This part closes the floor opening under a vacuum robot's brush roller, and the owner pulls it off by hand to clear hair. x is from the robot's centre line, y back from the roller's axis, z up from the floor.

- Opening: x = -89.15 to 80.15, y = -31.15 to 29.65. The underside round it is at z = 10.
- Four ledges, 8 mm wide, with top edges at z = 24: at x = -58 and 62 in front, -82 and 56 behind. There the opening is 0.14 mm wider a side.
- The roller sweeps 42 mm about z = 20, from x = -68.5 to 72. Its end cap, 14 mm square, ends at x = -81 and must not move out.
- Two 1.5 mm guard wires enter at x = 28 and -28, y = -27.5 and 23.8.
- A rubber strip, 151 x 9.5 x 1 mm, reaches the floor behind the roller, its rear face at y = 26.9.
- Air must not slip in at the ends, and 6 mm sills must pass.
- 60,000 a year.

It snaps in and out for years, so I choose PC-ABS, which is tough and moulds all the hooks in one shot.

The plate is 3.5 mm thick, and its window is 151 x 42 mm at the top, flared below. Four hooks, 6 mm wide, catch the ledges by about 0.6 mm. The mouth of the opening is narrower than the gap at the ledges, so each hook bends by 0.75 mm on its way in and out. It does so over 11.7 mm from a root 1.45 mm thick, so the strain is 1.5 x 1.45 x 0.75 / 11.7² = 1.2%, which the plastic can repeat. They are ramped both ways, so a pull releases them.

A 2 mm wedge at each end drops to z = 3.5 within its first 10 mm and then runs level. It rides up on sills and is the grip for the fingers. One long slope from front to back would leave about two thirds of each end open to the air, and even this wedge leaves 44%. So a dense row of nylon bristles, 43 x 9.5 x 1 mm, is glued to its inner face and closes the rest down to the floor; they give way to sills. The back that holds them is 3 mm high, so it passes 0.5 mm above a 6 mm sill. Slots behind the front holes let the guard wires leave as ramps too.

A rib behind the window carries the rubber strip. An upright tab stands 0.1 mm outside the roller's cap and keeps it in place.

CAD program (CadQuery, mm):

```python
"""Roller frame. Here y = 0 is the robot's centre, and the roller's axis lies at y = -12; x and z are as in the brief."""

import math
import cadquery as cq

DRAFT = 0.6
SHUT_OFF = 3
SHELL = 3.0
FAR = 200
Z_FLOOR = 10
Z_INSIDE = Z_FLOOR + SHELL
Z_DECK = 42.6
ROLLER_Y = -12
ROLLER_D = 42
ROLLER_BITE = 1
Z_ROLLER = ROLLER_D / 2 - ROLLER_BITE
GUARD_X = 28
GUARD_D = 1.5
GUARD_Y = (-39.5, 11.8)
Z_GUARD_KNEE = 10.6
GUARD_BOSS_H = 2.5
FRAME, FRAME_WINDOW, Z_FRAME = (-89, 80, -43, 17.5), (-74, 77, -33, 9), 9.5
SKID_Y, SKID_RAMP, SKID_T, Z_SKID = (-30, 13.4), 10, 2, 3.5
LATCHES, LATCH_W, Z_LATCH = ((-58, -1), (62, -1), (-82, 1), (56, 1)), 8, 24
CAP_X = (-81, -74)


def slope(inset, height):
    """The draft that narrows an outline by the inset over the height."""
    return math.degrees(math.atan2(inset, height))


def both(*points):
    """Each point, and its twin on the other side."""
    return [(s * p[0], *p[1:]) for p in points for s in (1, -1)]


def drafted(x0, x1, y0, y1, z0, z1, r=0, inset=0, draft=DRAFT):
    """A rectangle extruded from z0, where it has its size, to z1, narrowing by the draft."""
    outline = cq.Sketch().rect(x1 - x0 - 2 * inset, y1 - y0 - 2 * inset)
    if r:
        outline = outline.vertices().fillet(r - inset)
    return (
        cq.Workplane("XY", origin=((x0 + x1) / 2, (y0 + y1) / 2, z0))
        .placeSketch(outline)
        .extrude(z1 - z0, taper=draft)
    )


LIP_Y = FRAME[3] - 2.6
FRAME_HOOK_W = LATCH_W - 2


def snap_hook(at, way, root, z):
    """A hook from the side. It is ramped both ways, and catches over an edge at the height z."""
    arm = [(0, root), (0.11, z - 0.02), (0.9, z + 0.65), (0.9, z + 1.1), (-0.4, z + 3.3), (-1.25, z + 3.3), (-1.45, root)]
    return [(at + way * out, up) for out, up in arm]


frame = (
    drafted(*FRAME, Z_INSIDE, Z_FRAME + 1, r=4, draft=slope(0.04, Z_INSIDE - Z_FRAME - 1))
    .union(drafted(*FRAME, Z_FRAME + 1, Z_FRAME, r=4, inset=0.04, draft=slope(0.7 - 0.04, 1)))
    .cut(drafted(*FRAME_WINDOW, Z_FRAME, Z_INSIDE, r=2, inset=-0.8, draft=slope(0.8, Z_INSIDE - Z_FRAME)))
    .union(drafted(FRAME_WINDOW[0], FRAME_WINDOW[1], LIP_Y, LIP_Y + 1.8, Z_FRAME, Z_FRAME - 4))
)

for x in (FRAME_WINDOW[0] - 1 - SKID_T, FRAME[1] - 0.7 - SKID_T):  # a wedge at each end carries the bristles that hem the air in (glued to its inner face), rides over sills, and is the grip that pulls the frame off
    skid = (
        cq.Workplane("YZ", origin=(-FAR, 0, 0))
        .polyline([
            (SKID_Y[0], Z_FRAME),
            (SKID_Y[0] + SKID_RAMP, Z_SKID),
            (SKID_Y[1] - 0.2, Z_SKID),
            (SKID_Y[1], Z_FRAME),
            (SKID_Y[1], Z_INSIDE),
            (SKID_Y[0], Z_INSIDE),
        ])
        .close()
        .extrude(2 * FAR)
        .intersect(drafted(x, x + SKID_T, -FAR, FAR, Z_INSIDE, 0))
    )
    frame = frame.union(skid)

for x, y in both((GUARD_X, GUARD_Y[0])):  # each guard leaves the frame as a ramp, and rides over sills
    boss = cq.Workplane("XY", origin=(x, y, Z_INSIDE)).circle((GUARD_D + 3) / 2).extrude(GUARD_BOSS_H)
    ramp = (
        cq.Workplane("YZ", origin=(x - 0.9, y, 0))
        .polyline([(-0.9, Z_FRAME), (6, Z_FRAME), (0.9, Z_GUARD_KNEE + 1.7), (-0.9, Z_GUARD_KNEE + 1.7)])
        .close()
        .extrude(2 * 0.9)
    )
    frame = frame.union(boss).cut(ramp)

frame = frame.cut(
    cq.Workplane("XY", origin=(0, 0, Z_FRAME))
    .pushPoints(both(*[(GUARD_X, y) for y in GUARD_Y]))
    .circle((GUARD_D + 0.06) / 2)
    .extrude(Z_INSIDE + GUARD_BOSS_H - Z_FRAME)
)

frame = frame.union(drafted(CAP_X[0] - 2.5, CAP_X[0] - 0.1, ROLLER_Y - 5, ROLLER_Y + 5, Z_INSIDE, Z_ROLLER + 3))

for x, way in LATCHES:  # a pull of 12 N on a wedge takes one end of the frame off
    hook = (
        cq.Workplane("YZ", origin=(x - LATCH_W, 0, 0))
        .polyline(snap_hook(FRAME[3 if way > 0 else 2], way, Z_INSIDE, Z_LATCH))
        .close()
        .extrude(2 * LATCH_W)
        .intersect(drafted(x - FRAME_HOOK_W / 2, x + FRAME_HOOK_W / 2, -FAR, FAR, Z_INSIDE, Z_DECK, draft=SHUT_OFF))
    )
    frame = frame.union(hook)

result = frame
```
